Each rotor arm of a 40 kg drone starts as a 40 mm square tube, with 8 mm corner radii, held midway between two flat plates 50 mm apart. Design the block that ties this tube to both plates; it is used at 105 mm and again at 139 mm from the aircraft's centre, with a 19 mm wide reinforcing strip lying between the two. At each station the plates have a row of holes for M4 bolts across the arm, on its axis and 26 mm to either side. A rotor 681 mm from the centre lifts up to 200 N, which puts about 3.4 kN vertically on the outer block. We need 480 a year, for outdoor use.

The block must pass 3.4 kN from tube to plate and set the plates' distance, so I make it a closed frame, 64 x 50 mm and 14 mm thick, milled from 6061-T6. Window and outline are cut from one side; then the two edges are faced to 50 mm and drilled. The window is 40.25 mm square, which leaves an eighth of a millimetre a side for adhesive.

Above and below the tube 4.9 mm of metal remains. That is enough, because the plate backs it directly and the load only squeezes it: about 10 MPa over the tube's flat. The sides are 11.9 mm wide, so the outer 4.5 mm holes keep about 3.6 mm of wall. The middle hole lets its bolt run through the tube as well, which pins the arm lengthwise. At 14 mm thick, two blocks leave 20 mm between them for the 19 mm strip. Tumbling and anodising finish it.

CAD program (build123d, mm):

```python
"""Arm seat, about its own middle on the tube's axis; z runs along the arm, y up and x across."""

from build123d import *

CLEAR_M4 = 4.5
SEAT_H = 50
SEAT_W = 64
SEAT_T = 14
SEAT_PLAY = 0.25
SEAT_BOLT_Y = (-26, 0, 26)
ROOT_W = 40
ROOT_CORNER = 8
Y = Vector(0, 1, 0)


def facing(point, way):
    """A place at the point whose z axis looks that way."""
    return Plane(origin=point, z_dir=way).location


with BuildPart() as seat:
    with BuildSketch():
        RectangleRounded(SEAT_W, SEAT_H, 1)
        RectangleRounded(ROOT_W + SEAT_PLAY, ROOT_W + SEAT_PLAY, ROOT_CORNER, mode=Mode.SUBTRACT)
    extrude(amount=SEAT_T / 2, both=True)
    with Locations(*(facing((x, 0, 0), Y) for x in SEAT_BOLT_Y)):
        Hole(CLEAR_M4 / 2)

result = seat.part
```
